- Job: the rear member of an air press's C-shaped frame. One stands at each side and joins a lower arm to an upper arm.
- Datum: the underside of the lower arm, and the upright's front face.
- Arms: steel hollow section, 50 mm wide, 100 mm high, 2 mm wall. They butt against the front face at heights 0 to 100 and 452.4 to 552.4 mm.
- A sheet cover lies flat on the front face, held by M4 screws on its centre line at heights 181.2 and 393.2 mm. Nothing may stand proud there.
- The outer side lies against the cabinet's side sheet.
- Room: 69 mm across, 130 mm back from the front face.
- Load: the press drives the arms apart with up to 2.0 kN per upright, 201 mm ahead of the front face.
- Dry indoor use, painted with the body.
- 600 a year.

The load bends the upright in one plane, so the section should be deep from front to back. S235 hollow section of 100 x 50 x 2 mm, with the 100 mm from front to back, matches the arms' width. It is sawn square to 552.4 mm, flush with the lower arm's underside and the upper arm's top.

The M4 screws need threads, and a 2 mm wall holds fewer than three turns. Each place therefore gets a 6 mm hole, countersunk to 9 mm, for a rivet nut whose head ends flush under the cover.

Those holes lie in the wall under tension and mark the weakest section: 2.0 kN x 0.25 m = 500 N m over 14,000 mm³, plus 3.6 MPa of direct tension, gives about 40 MPa. S235 yields at 235 MPa, which leaves ample room for the peak at the hole's edge.

The part in CadQuery (millimetres):

```python
"""Upright. The lower arm's underside is z = 0 and the front face y = -50; the Z sizes below count from the floor."""

import cadquery as cq

SKIN = 1.2
Z_DECK = 820  # top of the cabinet
Z_HEAD = 1170
TUBE_W, TUBE_H, TUBE_T, TUBE_R = 50, 100, 2, 4
Z_LOWER_ARM, Z_UPPER_ARM = Z_DECK - SKIN - TUBE_H, Z_HEAD + SKIN  # their undersides
COLUMN_SCREW_Z = (900, 1112)
FLUSH_NUT_HOLE = 6
FLUSH_NUT_HEAD = 9


def flush_nut_seats(body, at, on):
    """Countersunk holes through the tube's wall whose outer face is the plane."""
    return body.copyWorkplane(on).pushPoints(at).cskHole(FLUSH_NUT_HOLE, FLUSH_NUT_HEAD, 90, depth=TUBE_T)


upright = (
    cq.Workplane("XY")
    .rect(TUBE_W, TUBE_H)
    .extrude(Z_UPPER_ARM + TUBE_H - Z_LOWER_ARM)
    .edges("|Z")
    .fillet(TUBE_R)
    .faces("|Z")
    .shell(-TUBE_T)
)
upright = flush_nut_seats(
    upright,
    [(0, z - Z_LOWER_ARM) for z in COLUMN_SCREW_Z],
    cq.Workplane("XZ", origin=(0, -TUBE_H / 2, 0)),
)

result = upright
```
